- Carries a prosthetic socket that sits forward of the knee's adapter.
- Datum: adapter axis at the plate's underside; x forward.
- Adapter below: thread M36 × 1.5, 12 mm long with its run-out, standing on a 43 mm shoulder at the underside. The clinic turns it to set the leg's rotation, then must lock it.
- Socket anchor above: 48 mm square, centred at x = 44, with four M6 threads on a 36 mm square.
- Nothing may stand out below, where the bent knee comes close. The damper's housing passes just under the rear lower edge at full bend.
- Load: 1,600 N down through the socket's centre, at every step.
- Sweat and rain. One per leg, 5,000 a year.

The load stands 44 mm off the thread, which makes 70 N·m. I mill the plate from 7075-T6, 12 mm thick, so that the adapter's whole thread engages. Sweat pits bare 7075, and pits start cracks under a load that returns at every step, so the machined plate is anodised 10 µm thick and sealed. The layer narrows the threads by about 0.02 mm, so they are cut that much wider before it and gauged after it; cutting them afterwards would bare the metal at the weak section. The layer also costs fatigue strength, which is why I keep it thin: even with a third of 7075's usual 160 MPa gone, 107 MPa is left for the ±61 MPa at the weak section.

The weak section runs across the thread, where only a 6 mm web is left on each side. If half the moment has entered the adapter by there, 35 N·m on 288 mm³ gives 122 MPa. The plate keeps the anchor's 48 mm width at the thread and rounds off about it; at 52 mm the lug's fillet would run 1.7 mm under the pinch screw's head. A 24 mm window under the socket removes metal that carries little.

To lock the adapter at any angle, a 1.5 mm slit runs back from the thread through a 20 mm lug, and an M5 screw pinches it. The lug ends 35 mm behind the axis, and its lower edge is bevelled by 3 mm to let the damper's housing pass. The four socket screws enter from below, with their heads countersunk. The countersinks reach 6.7 mm from the holes' centres. In a plate no larger than the anchor they would break out of the edge, with the sides only 6 mm away and the rounded front corners 5.2 mm, which would leave sharp notches and bare the heads' rims. So the plate widens to 52 mm at these screws and reaches x = 70, with 8 mm corners; that leaves 1.3 mm of metal outside each countersink.

The part in CadQuery (millimetres):

```python
"""Offset plate."""

import cadquery as cq

SLIT = 1.5
M6_SINK = 13.44
RECEIVER_THREAD = 36  # M36 x 1.5, cut 0.02 wider before anodising, gauged after it
PLATE_T, PLATE_W, PLATE_CORNER, PLATE_WINDOW = 12, 48, 8, 24
SOCKET_OFFSET = 44
SCREWS_W = 52  # the plate's width at the socket's screws, which keeps their countersinks inside its edge
LUG_W, PLATE_LUG, PLATE_FILLET, PINCH_X = 20, -35, 5.5, -30
LUG_BEVEL = 3  # clears the damper's housing at full bend
FOUR_HOLE = 36  # four-hole socket face, M6 on a 36 square
LEAF_HOLE = 6.6


def pinch_holes(places):
    """M5 across a slit lug: clear on the left, tapped on the right."""
    clear = cq.Workplane("XZ").pushPoints(places).circle(5.5 / 2).extrude(-LUG_W / 2)
    tapped = cq.Workplane("XZ").pushPoints(places).circle(5 / 2).extrude(LUG_W / 2)
    return clear.union(tapped)


def plate_outline():
    """Widens from the thread to the rear pair of the socket's screws."""
    screws, front = SOCKET_OFFSET - FOUR_HOLE / 2, SOCKET_OFFSET + SCREWS_W / 2
    return (
        cq.Workplane("XY")
        .polyline([(0, -PLATE_W / 2), (screws, -SCREWS_W / 2), (front, -SCREWS_W / 2), (front, SCREWS_W / 2), (screws, SCREWS_W / 2), (0, PLATE_W / 2)])
        .close()
        .extrude(PLATE_T)
        .edges("|Z and >X")
        .fillet(PLATE_CORNER)
        .moveTo(0, 0)
        .circle(PLATE_W / 2)
        .extrude(PLATE_T)
        .moveTo(PLATE_LUG / 2, 0)
        .rect(-PLATE_LUG, LUG_W)
        .extrude(PLATE_T)
        .edges("|Z")
        .edges(">>X[1]")
        .fillet(PLATE_FILLET)
        .edges("|Z and <X")
        .fillet(0.6)
    )


bevel = (
    cq.Workplane("XZ")
    .polyline([(PLATE_LUG + LUG_BEVEL + 1, -1), (PLATE_LUG - 1, LUG_BEVEL + 1), (PLATE_LUG - 1, -1)])
    .close()
    .extrude(LUG_W, both=True)
)
slit = cq.Workplane("XY").box(-PLATE_LUG, SLIT, PLATE_T, centered=(True, True, False)).translate((PLATE_LUG / 2, 0, 0))

plate = (
    plate_outline()
    .cut(bevel)
    .faces(">Z")
    .workplane(origin=(0, 0, 0))
    .hole(RECEIVER_THREAD)
    .moveTo(SOCKET_OFFSET, 0)
    .hole(PLATE_WINDOW)
    .faces("<Z")
    .workplane(origin=(SOCKET_OFFSET, 0, 0))
    .rarray(FOUR_HOLE, FOUR_HOLE, 2, 2)
    .cskHole(LEAF_HOLE, M6_SINK, 90)
    .cut(slit)
    .cut(pinch_holes([(PINCH_X, PLATE_T / 2)]))
)

result = plate
```
